In each joint of a powered leg, a small chain drives an intermediate shaft through this wheel. It needs 46 teeth for a chain of 4.7625 mm pitch, with 2.48 mm rollers and 2.38 mm between its inner plates.

All heights are from the face of the shaft's ball bearing, whose inner ring is 12.5 mm across. The chain's middle plane is at 3.7 mm. The shaft has a hexagon, 8.97 mm across flats, from 0 to 7 mm, and then a shoulder. The wheel is trapped between shoulder and bearing. A belt pulley passes at 7.5 mm, and the case wall leaves a radius of 39 mm.

Worst load: 34 N m, or nearly 1 kN in the chain, reversing at every step. Make ten a year.

With 46 teeth the pitch diameter is 69.8 mm, and the tips reach a radius of 36.2 mm, inside the 39 allowed. The teeth are 2 mm thick to enter a 2.38 mm chain. Both sides are relieved by 0.5 mm at the tip, which leads the chain on.

A 2 mm plate alone would give the hexagon too little length, so the hub uses the whole 7 mm between bearing and shoulder. It is 18 mm across, which leaves 3.8 mm outside the hexagon's corners. Its last millimetre steps down to 12.4 mm, so that it touches only the bearing's inner ring.

The wheel is milled from 42CrMo4 plate, teeth included, and the hexagon is broached; ten a year don't call for a special cutter. Six 15 mm holes take weight out of the web. They leave 6 mm spokes and about 5 mm of rim under the tooth roots.

CAD program (CadQuery, mm):

```python
"""Middle sprocket."""

import math
import cadquery as cq


def polar(r, angle, at=(0, 0)):
    return at[0] + r * math.cos(math.radians(angle)), at[1] + r * math.sin(math.radians(angle))


def turned(point, angle):
    """A point of a frame that is turned by `angle`."""
    return polar(point[1], angle + 90, polar(point[0], angle))


MIDDLE_CHAIN = dict(pitch=4.7625, roller=2.48, tooth=(2.7, 4.7), relief=0.5)  # 3/16 inch
RELIEF_ANGLE = 30
MIDDLE_TEETH = 46
SECOND_HEX = 9
SECOND_HEX_Z = 7


def pitch_radius(teeth, chain):
    return chain["pitch"] / 2 / math.sin(math.pi / teeth)


def tip_radius(teeth, chain):
    return round(pitch_radius(teeth, chain) + (chain["pitch"] * (1 - 1.6 / teeth) - chain["roller"]) / 2 + 0.2, 1)


def sprocket(teeth, chain):
    """Teeth to ISO 606, with a roller seat on +X."""
    r, tip = pitch_radius(teeth, chain), tip_radius(teeth, chain)
    root, flank, away = chain["roller"] / 2 + 0.05, 0.12 * chain["roller"] * (teeth + 2), 115 + 45 / teeth
    foot, centre = polar(root, away, (r, 0)), polar(root + flank, away, (r, 0))
    far = math.hypot(*centre)
    top = polar(tip, math.degrees(math.atan2(centre[1], centre[0]) - math.acos((tip**2 + far**2 - flank**2) / (2 * tip * far))))
    middle = polar(flank, math.degrees(math.atan2(foot[1] + top[1] - 2 * centre[1], foot[0] + top[0] - 2 * centre[0])), centre)
    before = [(x, -y) for x, y in (top, middle, foot)]
    arcs = [before[1:], ((r - root, 0), foot), (middle, top), (polar(tip, 180 / teeth), turned(before[0], 360 / teeth))]

    z0, z1 = chain["tooth"]
    outline = cq.Workplane("XY", origin=(0, 0, z0)).moveTo(*before[0])
    for k in range(teeth):
        for through, end in arcs:
            outline = outline.threePointArc(turned(through, 360 * k / teeth), turned(end, 360 * k / teeth))
    return outline.close().extrude(z1 - z0)


def relief_depth(chain):
    return chain["relief"] / math.tan(math.radians(RELIEF_ANGLE))


def tooth_row(teeth, chain):
    """A row of teeth, relieved on both sides."""
    tip, depth = tip_radius(teeth, chain), relief_depth(chain)
    row = sprocket(teeth, chain)
    for z, way in zip(chain["tooth"], (1, -1)):
        relief = (
            cq.Workplane("XZ")
            .polyline([(tip - depth, z), (tip + depth / 2, z), (tip + depth / 2, z + 1.5 * way * chain["relief"])])
            .close()
            .revolve(360, (0, 0, 0), (0, 1, 0))
        )
        row = row.cut(relief)
    return row


hub = cq.Workplane("XY", origin=(0, 0, 1)).circle(18 / 2).extrude(SECOND_HEX_Z - 1)
collar = cq.Workplane("XY").circle(12.4 / 2).extrude(1)
bore = cq.Workplane("XY").polygon(6, 2 * SECOND_HEX / math.sqrt(3)).extrude(SECOND_HEX_Z)
holes = cq.Workplane("XY").polarArray(21, 0, 360, 6).circle(15 / 2).extrude(SECOND_HEX_Z)

result = tooth_row(MIDDLE_TEETH, MIDDLE_CHAIN).union(hub).union(collar).cut(bore).cut(holes)
```
